Please design the tube connection that takes the pump line out of a vacuum oven's hot chamber, through the insulation, to a copper pipe in the control housing. Distances run outward from the chamber wall's inner face.

- Chamber wall: 304 stainless, 3 mm thick, with a 10.2 mm hole. The joint must be leak-tight.
- Cabinet side: outer face at 68.2 mm. The nipple enters sideways along a slot 16 mm high.
- A cover with a 21 mm hole is then slipped over its outer end.
- Copper pipe: 9.53 x 0.8 mm, its end at 83.2 mm, 7 mm deep in the connection. A 9/16-20 compression nut and sleeve hold it.

The valve further on has a 5.5 mm orifice, and the nipple should not restrict flow more than that. Tightening the nut must not twist the chamber joint. The chamber end reaches about 240 °C, the pipe end about 50 °C. Inside are vacuum down to 0.013 mbar and traces of solvent vapour. One per oven, 600 a year.

One turned piece of 304 runs from chamber to pipe, so the only joints that can leak are the chamber weld and the pipe fitting. Stainless also conducts poorly. The barrel, 12.7 mm outside and 7 mm inside, carries about 0.016 x 88/70 x 190 = 4 W to the housing; brass would carry about seven times that.

At the hot end a 10 mm spigot passes through the wall and ends flush inside, where it is welded without a crevice open to the vacuum. The shoulder behind it sets the depth.

The 7 mm bore has 1.6 times the area of the valve's orifice. It is also narrower than the pipe's 7.9 mm bore, which leaves a step for the pipe to stop on.

The larger area is enough only while the air is dense. Near 0.013 mbar length counts too: a bore passes about 12.1 x d³ / (l + 1.33 d) l/s (sizes in cm). That is 12.1 x 0.343 / 9.2 = 0.45 l/s for the nipple's 83 mm of 7 mm bore. The valve's orifice is two 5.5 mm bores in a row, about 16 mm in all, which pass at most 12.1 x 0.166 / 2.33 = 0.86 l/s. There the nipple as drawn restricts flow nearly twice as much as the brief allows.

To meet it, the bore must grow to 9 mm before it is made, which gives 12.1 x 0.729 / 9.5 = 0.93 l/s. The wall hole must then grow to 11.7 mm and the spigot in it to 11.5 mm, to leave metal for the weld. Barrel, fitting and pipe stay as they are, and the pipe keeps a step of 0.3 mm to stop on.

A 17 mm hexagon takes a second spanner, which keeps the nut's torque off the weld. It would not pass the 16 mm slot, so it sits 5 mm outside the cabinet; its 19.6 mm corners still pass the cover's hole. The thread ends in a groove beyond the pipe socket, where the wall is thicker.

CAD program (OpenSCAD, mm):

```openscad
// Vacuum nipple.

$fn = 96;

RELIEF = 2;  // width of the groove in which a turned thread ends
WIDTH = 365;
AXIS_Y = WIDTH / 2;
OPENING = 228.6;
WALL = 3;
HALF_IN = OPENING / 2;
PORT_HOLE = 10.2;

// 3/8 inch tube and hose, 9/16-20 compression thread
LARGE_D = 9.53;
LARGE_THREAD = 14.29;
LARGE_BORE = 7;

TPI_20 = 1.27;
SPIGOT_L = 9;
SOCKET = 7;
NIPPLE_D = 12.7;
NIPPLE_FLATS = 17;
NIPPLE_HEX_L = 8;
NIPPLE_OUT = 22;
NIPPLE_L = NIPPLE_OUT + AXIS_Y - HALF_IN;

eps = 0.01;

function relief_d(d, pitch) = round(10 * (d - 1.4 * pitch)) / 10;

// A solid of revolution about z through [diameter, z] corners.
module turned(profile) {
    rotate_extrude()
        polygon([for (p = profile) [p[0] / 2, p[1]]]);
}

// A hexagon with its corners chamfered at both faces.
module hexagon(flats, z0, z1) {
    cone = 0.065 * flats;
    intersection() {
        translate([0, 0, z0 - eps])
            cylinder(r = flats / 2 / cos(30), h = z1 - z0 + 2 * eps, $fn = 6);
        turned([
            [0, z0],
            [0.96 * flats, z0],
            [1.18 * flats, z0 + cone],
            [1.18 * flats, z1 - cone],
            [0.96 * flats, z1],
            [0, z1]
        ]);
    }
}

// The stem and the male end of the compression joint, with its mouth on z = 0.
module outside() {
    groove_d = relief_d(LARGE_THREAD, TPI_20);
    hex_middle = -SPIGOT_L - NIPPLE_HEX_L / 2;
    turned([
        [0, -NIPPLE_L],
        [PORT_HOLE - 0.2, -NIPPLE_L],  // welded flush on the vacuum side
        [PORT_HOLE - 0.2, WALL - NIPPLE_L],
        [NIPPLE_D, WALL - NIPPLE_L],
        [NIPPLE_D, hex_middle],
        [groove_d, hex_middle],
        [groove_d, RELIEF - SPIGOT_L],
        [LARGE_THREAD, RELIEF - SPIGOT_L],
        [LARGE_THREAD, -0.8],
        [LARGE_THREAD - 1.6, 0],
        [0, 0]
    ]);
}

// The bore, the socket for the tube, and the cone for the sleeve.
module inside() {
    turned([
        [0, -NIPPLE_L - eps],
        [LARGE_BORE, -NIPPLE_L - eps],
        [LARGE_BORE, -SOCKET],
        [LARGE_D + 0.15, -SOCKET],
        [LARGE_D + 0.15, -2.5],
        [LARGE_D + 2, 0],
        [LARGE_D + 2, eps],
        [0, eps]
    ]);
}

difference() {
    union() {
        outside();
        hexagon(NIPPLE_FLATS, -SPIGOT_L - NIPPLE_HEX_L, -SPIGOT_L);
    }
    inside();
}
```
